Design the last intermediate gear of a toy's drive. It turns freely on a fixed 2 mm steel pin, at about 200 rpm, greased, in a closed gearbox. We need 120,000 a year.

Datum: the end face of the gear beside it on the same pin; distances run along the pin. A fixed rib stands at 8.4 mm.

It is driven 3:1 down by a 10-tooth PA6 pinion, module 0.5, profile shift +0.4, on a shaft 10 mm away. That pinion spans -0.6 to 3.2 mm.

It drives a 36-tooth PA6 wheel, again 3:1 down, module 0.5, shift -0.4, on a shaft 12 mm away. This wheel spans 4.3 to 7.3 mm. Its axle's end play lets it shift 0.5 mm toward the datum or 0.3 mm away, and a slip clutch lets it move up to 0.8 mm more toward the datum. It must stay in mesh and touch nothing else. The clutch limits its torque to 60 mN m.

Two 3:1 steps at these centres fix 30 teeth on the wheel and 12 on the pinion. I mould both in one piece, so no joint between them can slip.

The pinion carries the load: 60 mN m on a 9 mm pitch radius is 6.7 N. On the mating wheel's 3 mm width that gives about 15 MPa at the tooth root, which acetal takes. It also runs well against PA6. A shift of +0.4 thickens the small teeth at their roots.

The wheel is 2 mm thick. The pinion is 5.6 mm long, so the mating wheel stays fully in mesh when it moves aside. The clutch's movement alone leaves 0.9 mm to this wheel's face; with the end play of the axle and of this gear taken up as well, 0.2 mm is left.

A 0.4 mm hub spaces the wheel from its neighbour. Overall length is 8.0 mm in the 8.4 mm room. The bore is 2.15 mm at its waist and widens slightly to both ends, for the core pins. The gate sits in a shallow dimple, so its stub can't rub.

CAD program (CadQuery, mm):

```python
"""Third gear. z = 0 is the wheel's face on the hub side, 0.6 mm from the brief's datum; +z runs away from the datum, toward the rib."""

from math import acos, cos, degrees, pi, radians, sin, tan
import cadquery as cq

DRAFT = 0.6
PLAY = 0.15  # of a moulded bore on steel, where it is tightest
GATE_R, DIMPLE_D, DIMPLE_H = 4.2, 2.4, 0.3  # a pin gate breaks off in a dimple, under the face of its gear
MODULE, PRESSURE, SHIFT, BACKLASH = 0.5, radians(20), 0.4, 0.1
STAGES = [(8, 36), (10, 30), (10, 30), (12, 36)]
PIN_D, GEAR_T = 2, 2
THIRD_X = -28.2
RIB_X = (-37.5, -36)  # the two faces of the fixed rib, on the same x as THIRD_X, the wheel's face; this x runs against z


def polar(r, angle):
    return r * cos(radians(angle)), r * sin(radians(angle))


def half_tooth(count, shift, r):
    """Half the angle that an involute tooth takes at radius r."""
    base = MODULE * count / 2 * cos(PRESSURE)
    lean = acos(base / max(r, base))
    return (pi / 2 + 2 * shift * tan(PRESSURE) - BACKLASH / 2 / MODULE) / count + tan(PRESSURE) - PRESSURE - tan(lean) + lean


def gear(count, z0, z1):
    """Involute teeth. A pinion has a tooth on the x axis and a wheel a gap, so that the train meshes as drawn."""
    shift = SHIFT if count < 20 else -SHIFT
    pitch = MODULE * count / 2
    root, tip = pitch - MODULE * (1.2 - shift), pitch + MODULE * min(1 + shift, 1.3)
    start = max(root, pitch * cos(PRESSURE))
    mid = (start + tip) / 2

    def at(k, r, side):
        return polar(r, 360 * (k + (shift < 0) / 2) / count + side * degrees(half_tooth(count, shift, r)))

    profile = cq.Workplane("XY", origin=(0, 0, z0)).moveTo(*at(0, root, -1))
    for k in range(count):
        if k:
            profile = profile.lineTo(*at(k, root, -1))
        profile = (
            profile.lineTo(*at(k, start, -1))
            .threePointArc(at(k, mid, -1), at(k, tip, -1))
            .lineTo(*at(k, tip, 1))
            .threePointArc(at(k, mid, 1), at(k, start, 1))
            .lineTo(*at(k, root, 1))
        )
    return profile.close().extrude(z1 - z0)


def bore(d, z0, z1, waist):
    """A bore with a lead-in at its lower end. A long one has draft each way from its waist, where the core pins meet."""
    wall = [(d / 2 + abs(z - waist) * tan(radians(DRAFT)), z) for z in (z0 + 0.25, waist, z1)]
    return (
        cq.Workplane("XZ")
        .polyline([(0, z0), (wall[0][0] + 0.25, z0), *wall, (0, z1)])
        .close()
        .revolve(360, (0, 0), (0, 1))
    )


stage = 2
hub = 0.4
pinion_end = THIRD_X - RIB_X[1] - 0.2

dimple = cq.Workplane("XY").center(GATE_R, 0).circle(DIMPLE_D / 2).extrude(DIMPLE_H, taper=30)

result = (
    gear(STAGES[stage][1], 0, GEAR_T)
    .union(gear(STAGES[stage + 1][0], GEAR_T, pinion_end))
    .union(cq.Workplane("XY").circle(4.4 / 2).extrude(-hub))
    .cut(bore(PIN_D + PLAY, -hub, pinion_end, (pinion_end - hub) / 2))
    .cut(dimple)
)
```
